Upper housing of a 3.1 N m steering servo, used outdoors in rain; 5,000 a year. It mounts the servo and holds the gear shafts' upper ends. Heights from the case joint, x from mid-length, in mm.

- Case: 40.5x20.5, corners R1.6; locating lip R9.17 about x ±10, 0.7 high; 0.5 seal cord in a 0.4 deep step round its top edge, squeezed by this part's joint face.
- M2 screws: from below at (±17.7, ±7.7), reaching 4.8; from above at (3.1, ±8.15), with small 3.4 heads on 2x0.4 O-rings.
- Output, x 10: bearing 6x12x3 from 8.1, 280 N; 6 mm shaft with 6x0.5 O-ring; horn above 12.5.
- Bushes: 5.03 at x -1.25, from 8.1 to 10.3, 290 N; 3.53 at x -10.25, from 8.9 to 10.3.
- Gears (diameter, top): 18.1, 5.0 at x 10; 14.5, 7.75 at -1.25; 14.4, 0.65; 9.4, 4.9; 5.1, 8.6, all at -10.25.
- Output lug, 2.5 wide, R7.7, top 7.5: stop it at ±98°.
- Plate: opening 41x21; 4.5 grommets on 48.6x10; top face at 1.1.
- Label 9.6x13.4.

Three shaft supports have to line up, so the bearing seat and both bush seats are milled from the inside in one clamping, together with the outline. 6061-T6 carries 280 N on the 12 x 3 mm bearing seat at only 8 MPa, and it resists rain.

The 18.1 mm gear sets the side walls: a room of R9.2 in a 20.5 mm body leaves 1.05 mm. The ceiling steps up where taller gears stand. Outside, a plateau 1.6 mm high covers the bush seats, with 0.7 mm left under the label recess.

The stop lug runs in its own recess, whose two flat ends are the stops. A step above the bearing keeps the roof off its inner ring, and the O-ring's gland follows above that.

The ears are 2.2 mm thick. Their 4.5 mm holes open outward through 3 mm slots, so grommets slide in from the end. Each top screw has a scallop in the plateau and a shallow gland for its O-ring.

The part in build123d (millimetres):

```python
"""Gear cover. Heights count from the underside of the whole case; the case joint, the brief's zero, is at 24.6."""

from math import radians, tan
from typing import NamedTuple
from build123d import *

LENGTH, WIDTH, CORNER = 40.5, 20.5, 1.6
UPPER_JOINT = 24.6
TOP = 34.4
PLATEAU = 36
BOSS = 37
EDGE, PLATEAU_EDGE = 0.3, 0.5  # chamfers
LEAD_IN = 0.2
GEAR_ROOM_R = 9.2
EAR_SPAN, EAR_WIDTH, EAR_UNDER, EAR_THICK = 54.8, 18.6, 25.7, 2.2
EAR_CORNER, EAR_BLEND = 2.2, 3.2
EAR_EDGE, EAR_ROOT = 0.15, 2  # the ears' chamfer, which ends this far from the body
EAR_PITCH, EAR_HOLE, EAR_SLOT = (48.6, 10), 4.5, 3
OUTPUT_X = 10
PLATEAU_R, PLATEAU_END, PLATEAU_SHOULDER, PLATEAU_CORNER = 8.5, -17.8, -14, 1.5
BOSS_D, SHAFT_HOLE = 13, 6.2
RECESS, RECESS_X, RECESS_CORNER, RECESS_DEPTH = (10.2, 14), -6.3, 1.3, 0.3
M2, M2_PITCH, M2_CLEAR = 2, 0.4, 2.2
TOP_SCREWS = [(3.1, 8.15), (3.1, -8.15)]
SCALLOP = 3.8
CASE_SCREWS = [(x, y) for x in (17.7, -17.7) for y in (7.7, -7.7)]
CASE_SCREW_TAP = 5.6
SCREW_GLAND = (3, 0.3)
TAP_RUN_OUT = 1.2  # drilled depth beyond a blind thread


class Teeth(NamedTuple):
    module: float
    count: int
    shift: float
    backlash: float
    angle: float = 20

    @property
    def pitch_d(self):
        return self.module * self.count

    @property
    def tip_d(self):
        return self.pitch_d + 2 * self.module * (1 + self.shift)

    @property
    def root_d(self):
        return self.tip_d - 4.5 * self.module


class Bush(NamedTuple):
    bore: float
    seat: float
    length: float
    flange: float


PINION_2, WHEEL_3 = Teeth(0.4, 10, 0.4, 0.015), Teeth(0.4, 35, -0.4, 0.02)
PINION_3, OUTPUT_WHEEL = Teeth(0.5, 10, 0.4, 0.02), Teeth(0.5, 35, -0.4, 0.02)
CENTRE_X = OUTPUT_X - (PINION_3.pitch_d + OUTPUT_WHEEL.pitch_d) / 2
FAR_X = CENTRE_X - (PINION_2.pitch_d + WHEEL_3.pitch_d) / 2
PRESS = 0.02
END_PLAY = 0.1
BREAK = 0.1
PIVOT_PLAY = 0.015
TRAIN_TOP = 32.4
PINION_2_TOP, PINION_2_ROOM = 33.2, 5.6  # the tallest gear's top, and the diameter of the recess that clears it
CENTRE_BUSH = Bush(3, 5, 2.2, 5.8)
FAR_BUSH = Bush(1.5 + PIVOT_PLAY, 3.5, 1.4, 4.4)
BUSH_COLLAR = 0.2
CEILING, FAR_CEILING = (z + END_PLAY + BUSH_COLLAR for z in (TRAIN_TOP, PINION_2_TOP))
SEAT_ROOF, LOW_CEILING, WHEEL_3_ROOM = 35, 29.9, 15
TRAVEL = 90  # each way from neutral
OVERTRAVEL = 8  # on to the stops
LUG_R = 7.7
LUG_WIDE = 2.5
STOP_ROOM_R, STOP_CORNER, STOP_ROOF = 9, 1.3, 32.4
UPPER_BEARING, UPPER_BEARING_Z = (6, 12, 3), CEILING  # MR126, static rating 295 N
UPPER_SEAT = UPPER_BEARING[1] - PRESS / 2
RING, RELIEF, FUNNEL_R = 0.9, 0.2, 0.5  # a ring's wall, the step that clears the other ring, the seat's mouth
GLAND_D = 6.8
GLAND_TOP = 36.55
SCREW_BOSS = 1.5
BLEND = 2.1
ON = (Align.CENTER, Align.CENTER, Align.MIN)
UNDER = (Align.CENTER, Align.CENTER, Align.MAX)


def level(z):
    return Plane.XY.offset(z)


def rim(shape, z):
    """The edges of a shape that lie at height z."""
    return shape.edges().filter_by(lambda e: abs(e.bounding_box().min.Z - z) + abs(e.bounding_box().max.Z - z) < 1e-3)


def near(shape, places, reach):
    """A sketch's corners within reach of the given places."""
    return shape.vertices().filter_by(lambda v: any((Vector(v) - Vector(p)).length < reach for p in places))


def turned(*outline):
    """A half section in the XZ plane, from (diameter, height) corners."""
    with BuildSketch(Plane.XZ) as half:
        with BuildLine():
            Polyline([(d / 2, z) for d, z in outline], close=True)
        make_face()
    return half.sketch


def tapped(d, pitch, depth, run_out=TAP_RUN_OUT):
    """The room of a blind tapped hole that opens at z = 0 and runs down."""
    core, foot = d - pitch, -depth - run_out
    with BuildPart() as room:
        revolve(turned((0, 0), (d, 0), (d, -depth), (core, -depth), (core, foot), (0, foot - core / 2 * tan(radians(20)))), Axis.Z)
    return room.part


def case_outline(inset=0.0):
    with BuildSketch() as outline:
        RectangleRounded(LENGTH - 2 * inset, WIDTH - 2 * inset, CORNER - inset)
    return outline.sketch


def ear_outline():
    """The gear cover at the height of its ears."""
    with BuildSketch() as outline:
        RectangleRounded(EAR_SPAN, EAR_WIDTH, EAR_CORNER)
        add(case_outline())
        fillet(outline.vertices().filter_by(lambda v: abs(abs(v.Y) - EAR_WIDTH / 2) < 1e-3 and abs(v.X) < LENGTH / 2), EAR_BLEND)
    return outline.sketch


def ear_plan():
    """The ears with their four open holes."""
    with BuildSketch() as plan:
        add(ear_outline())
        with GridLocations(*EAR_PITCH, 2, 2):
            Circle(EAR_HOLE / 2, mode=Mode.SUBTRACT)
        with GridLocations(EAR_SPAN, EAR_PITCH[1], 2, 2):
            Rectangle(EAR_SPAN - EAR_PITCH[0], EAR_SLOT, mode=Mode.SUBTRACT)
    return plan.sketch


def ear_roots():
    """Where the ears' sides run into the body; the chamfer mill can't get so near the wall."""
    with BuildSketch() as roots:
        Rectangle(LENGTH + 2 * EAR_ROOT, WIDTH)
        Rectangle(EAR_SPAN, EAR_WIDTH - 4 * EAR_EDGE, mode=Mode.SUBTRACT)
    return roots.sketch


def plateau_outline():
    with BuildSketch() as outline:
        with BuildLine():
            ThreePointArc((OUTPUT_X, -PLATEAU_R), (OUTPUT_X + PLATEAU_R, 0), (OUTPUT_X, PLATEAU_R))
            Line((OUTPUT_X, PLATEAU_R), (PLATEAU_SHOULDER, PLATEAU_R))
            ThreePointArc((PLATEAU_SHOULDER, PLATEAU_R), (PLATEAU_END, 0), (PLATEAU_SHOULDER, -PLATEAU_R))
            Line((PLATEAU_SHOULDER, -PLATEAU_R), (OUTPUT_X, -PLATEAU_R))
        make_face()
        fillet(outline.vertices().group_by(Axis.X)[0], PLATEAU_CORNER)
    return outline.sketch


def label_outline(margin=0.0):
    with BuildSketch() as outline:
        RectangleRounded(RECESS[0] - 2 * margin, RECESS[1] - 2 * margin, RECESS_CORNER - margin)
    return outline.sketch


def train_room(radius=GEAR_ROOM_R, boss=SCREW_BOSS):
    """The room of the gears: round at both ends, with a boss for each top screw."""
    with BuildSketch() as room:
        SlotCenterToCenter(2 * OUTPUT_X, 2 * radius)
        with Locations(TOP_SCREWS):
            Circle(boss, mode=Mode.SUBTRACT)
        fillet(near(room, TOP_SCREWS, boss + 0.1), BLEND)
    return room.sketch


def high_room():
    """Where the gear cover's ceiling is high: over the gears at FAR_X and CENTRE_X."""
    with BuildSketch() as room:
        with Locations(((CENTRE_X - OUTPUT_X) / 2, 0)):
            SlotCenterToCenter(OUTPUT_X + CENTRE_X, WHEEL_3_ROOM)
    return room.sketch


def stop_room():
    """The stop lug's way, about the output's axis; its two flat ends are the stops."""
    with BuildSketch() as room:
        Circle(STOP_ROOM_R)
        with BuildSketch(mode=Mode.SUBTRACT):
            for side, mode in ((1, Mode.ADD), (-1, Mode.INTERSECT)):
                with Locations(Rot(0, 0, side * (TRAVEL + OVERTRAVEL))), Locations((0, side * (LUG_WIDE + WIDTH) / 2)):
                    Rectangle(2 * WIDTH, WIDTH, mode=mode)
        fillet(room.vertices().filter_by(lambda v: abs(v.Y) > LUG_R), STOP_CORNER)
    return room.sketch


seat_top = UPPER_BEARING_Z + UPPER_BEARING[2]
with BuildPart() as mouth:  # a funnel that leads the bearing into its seat
    Cylinder(UPPER_BEARING[1] / 2 + LEAD_IN, CEILING - LOW_CEILING, align=ON)
    fillet(rim(mouth, CEILING - LOW_CEILING), FUNNEL_R)
with BuildPart() as cover:
    with BuildSketch(level(EAR_UNDER)):
        add(ear_plan())
    extrude(amount=EAR_THICK)
    chamfer(rim(cover, EAR_UNDER + EAR_THICK), EAR_EDGE)
    with BuildSketch(level(EAR_UNDER)):
        add(ear_outline())
        add(ear_roots(), mode=Mode.INTERSECT)
    extrude(amount=EAR_THICK)
    with BuildSketch(level(UPPER_JOINT)):
        add(case_outline())
    extrude(amount=TOP - UPPER_JOINT)
    chamfer(rim(cover, TOP), EDGE)
    with BuildSketch(level(TOP)):
        add(plateau_outline())
    extrude(amount=PLATEAU - TOP)
    chamfer(rim(cover, PLATEAU), PLATEAU_EDGE)
    with Locations((OUTPUT_X, 0, PLATEAU)):
        Cylinder(BOSS_D / 2, BOSS - PLATEAU, align=ON)
    chamfer(rim(cover, BOSS), EDGE)
    with BuildSketch(level(PLATEAU)):
        with Locations((RECESS_X, 0)):
            add(label_outline())
    extrude(amount=-RECESS_DEPTH, mode=Mode.SUBTRACT)
    with Locations(level(TOP)), Locations(TOP_SCREWS):
        Cylinder(SCALLOP / 2, PLATEAU - TOP, align=ON, mode=Mode.SUBTRACT)
        Hole(M2_CLEAR / 2)
    # Seal glands, gear room, room of the stop lug, bearing seat and bush seats
    with Locations(level(TOP)), Locations(TOP_SCREWS):
        Cylinder(SCREW_GLAND[0] / 2, SCREW_GLAND[1], align=UNDER, mode=Mode.SUBTRACT)
    with BuildSketch(level(UPPER_JOINT)):
        add(train_room())
    extrude(amount=LOW_CEILING - UPPER_JOINT, mode=Mode.SUBTRACT)
    with BuildSketch(level(LOW_CEILING)):
        add(high_room())
    extrude(amount=CEILING - LOW_CEILING, mode=Mode.SUBTRACT)
    with BuildSketch(level(LOW_CEILING)):
        with Locations((OUTPUT_X, 0)):
            add(stop_room())
    extrude(amount=STOP_ROOF - LOW_CEILING, mode=Mode.SUBTRACT)
    with Locations((OUTPUT_X, 0, LOW_CEILING)):
        for d, top in ((UPPER_SEAT, seat_top), (UPPER_BEARING[1] - 2 * RING, seat_top + RELIEF), (GLAND_D, GLAND_TOP), (SHAFT_HOLE, BOSS)):
            Cylinder(d / 2, top - LOW_CEILING, align=ON, mode=Mode.SUBTRACT)
        add(mouth.part, mode=Mode.SUBTRACT)
    with Locations((FAR_X, 0, CEILING)):
        Cylinder(PINION_2_ROOM / 2, FAR_CEILING - CEILING, align=ON, mode=Mode.SUBTRACT)
    for x, z, bush in ((CENTRE_X, CEILING, CENTRE_BUSH), (FAR_X, FAR_CEILING, FAR_BUSH)):
        with Locations((x, 0, z)):
            Cylinder(bush.seat / 2, SEAT_ROOF - z, align=ON, mode=Mode.SUBTRACT)
            Cone(bush.seat / 2 + BREAK, bush.seat / 2, BREAK, align=ON, mode=Mode.SUBTRACT)
    with Locations(level(UPPER_JOINT)), Locations(CASE_SCREWS):
        add(tapped(M2, M2_PITCH, CASE_SCREW_TAP), rotation=(180, 0, 0), mode=Mode.SUBTRACT)

result = cover.part
```
